- Carries a camera inside a round, sealed housing. Camera and rear cap are drawn out together for service.
- Datum: the housing's axis at the rear cap's flat inner face. Plus is forward.
- Housing bore: 126 mm.
- Rear cap: its flat face is a ring that starts 51.7 from the axis; inside that the cap is hollow. Two M3 threads in the ring, ±12 across, 54.5 below the axis.
- Camera: up to 80 long, 50 wide, 60 high, 320 g; its base must sit 30 below the axis. Four M3 threads in the base, 40 × 30 apart, centred at +190.
- Window plate at +238.
- Leads pass beside and below the camera.
- The view must not shake: the housing sees bumps of 2 g and tilts to straight up and straight down.
- Each robot takes two, so 200 a year.

Fixed at the cap alone, the camera would hang on a 190 mm arm. I let the housing carry it instead. The slide is a channel, 60 wide and 25 high, open below. Its flange edges lie 62.7 mm from the axis in a bore of 63, so they run on the tube like skids, guide the camera in and stop it after about 0.4 mm downward. Upward only the fixing at the cap holds it, and with a square tab that is too soft. A 2 g bump less the weight leaves 1 g upward: 3.1 N of camera on 190 mm and 1.2 N of slide on 107, together about 720 N mm, turn the 26 mm of 34 × 2 strip between the cap's ring and the channel by 0.012 rad, and the camera lifts about 2.3 mm. So the tab is folded 2° past square, to 88° under the channel. Screwed flat on the cap, it presses the front of the flanges on the tube with about 9 N, of which such a bump takes off 3.3; a fold 1° short still gives 4 N. The front then rests those 0.4 mm low, which tips the view by 0.1°. Outside the housing it hangs about 10 mm low, 7.6 by the fold and 2.6 by the weight: it is lifted into the bore, and pushing the cap home squares it. The program draws the slide free, before its screws pull the tab flat. Shake on bumps is still to be tested.

At the rear a tab 34 wide folds down to the cap's two screws. Channel and tab come from one blank of 2 mm 5052, cut by laser and folded along straight lines, which needs no tool at 200 a year.

The top face is drawn 30 below the axis, as the lens needs, with four 3.4 mm holes reached from below. With the front down on the tube, the camera sits 0.35 mm lower than that. The slide ends at +218, 20 mm short of the window plate, and the open underside leaves room for leads.

CAD program (build123d, mm):

```python
"""Camera slide. The rear cap's inner face, the brief's datum, lies at x = -124; x is forward, and z is up from the housing's axis."""

from build123d import *

CLEAR = {3: 3.4, 4: 4.5, 5: 5.5, 6: 6.6, 8: 9}
WALL = 2
TUBE_REAR = -138
CAP_T = 14
SLIDE_W = 60
SLIDE_Z = -30
TAB_LEAN = 1.03  # 2 degrees past square, over the tab's height of 29.5
CAMERA_X = 66
CAMERA_HOLES = (40, 30)
FORE = (1, 0, 0)
UNDER = (Align.CENTER, Align.CENTER, Align.MAX)
CUT = Mode.SUBTRACT


def side(y):
    """Sketch plane for (x, z) at y; it extrudes toward -y."""
    return Plane.XZ.offset(-y)


def across(x):
    """Sketch plane for (y, z) at x; it extrudes toward +x."""
    return Plane.YZ.offset(x)


def facing(way, points):
    """Places of holes and their screws: z points out of the work."""
    return [Plane(p, z_dir=way).location for p in points]


def corners(length, width, z=0):
    return [Pos(a * length / 2, b * width / 2, z) for a in (-1, 1) for b in (-1, 1)]


def within(frames, places):
    return [frame * place for frame in frames for place in places]


def raised(places, by):
    return [place * Pos(0, 0, by) for place in places]


def outline(points, plane=Plane.XY):
    """A closed sketch through (u, v) or (u, v, corner radius)."""
    if sum(a[0] * b[1] - b[0] * a[1] for a, b in zip(points, [*points[1:], points[0]])) < 0:
        points = points[::-1]
    with BuildSketch(plane) as sketch:
        Polygon(*[p[:2] for p in points], align=None)
        for u, v, radius in (p for p in points if len(p) == 3):
            fillet(sketch.vertices().sort_by_distance((u, v, 0))[0], radius)
    return sketch.sketch


def turn_at(a, b, c):
    return 1 if (b[0] - a[0]) * (c[1] - b[1]) > (b[1] - a[1]) * (c[0] - b[0]) else -1


def inset(line, by):
    """The line moved to its left, with its corner radii."""
    ways = [(Vector(*b[:2]) - Vector(*a[:2])).normalized() for a, b in zip(line, line[1:])]
    lefts, moved = [Vector(-w.Y, w.X) for w in ways], []
    for k, p in enumerate(line):
        a, b = lefts[max(k - 1, 0)], lefts[min(k, len(lefts) - 1)]
        q = Vector(*p[:2]) + (a + b) * (by / (1 + a.dot(b)))
        moved.append((q.X, q.Y, p[2] - by * turn_at(*line[k - 1:k + 2])) if len(p) == 3 else (q.X, q.Y))
    return moved


def bent(line, t):
    """The line with an inside radius of one thickness at each corner that has none of its own."""
    middle = [b if len(b) == 3 else (*b, 2 * t if turn_at(a, b, c) > 0 else t) for a, b, c in zip(line, line[1:], line[2:])]
    return [line[0], *middle, line[-1]]


def strip(line, t, plane):
    """Section of a bent sheet: the metal lies left of the line."""
    return outline(bent(line, t) + inset(bent(line, t), t)[::-1], plane)


def drill(places, d, depth):
    with Locations(*places):
        Cylinder(d / 2, depth, align=UNDER, mode=CUT)


SLIDE_SCREWS = facing(FORE, [(TUBE_REAR + CAP_T, y, -54.5) for y in (-12, 12)])

rear, half = TUBE_REAR + CAP_T, SLIDE_W / 2
with BuildPart() as slide:
    extrude(strip([(rear + 20, SLIDE_Z), (rear, SLIDE_Z), (rear + TAB_LEAN, -59.5)], WALL, side(0)), 17, both=True)  # drawn free; screwed flat on the cap, it presses the flanges' front on the tube
    extrude(strip([(half, -55), (half, SLIDE_Z), (-half, SLIDE_Z), (-half, -55)], WALL, across(rear + 8)), CAMERA_X + 20 - rear)  # its flanges run on the tube
    drill(within([Pos(CAMERA_X, 0, SLIDE_Z)], corners(*CAMERA_HOLES)), CLEAR[3], WALL)
    drill(raised(SLIDE_SCREWS, 2 * WALL), CLEAR[3], 2 * WALL)  # right through the leaning tab

result = slide.part
```
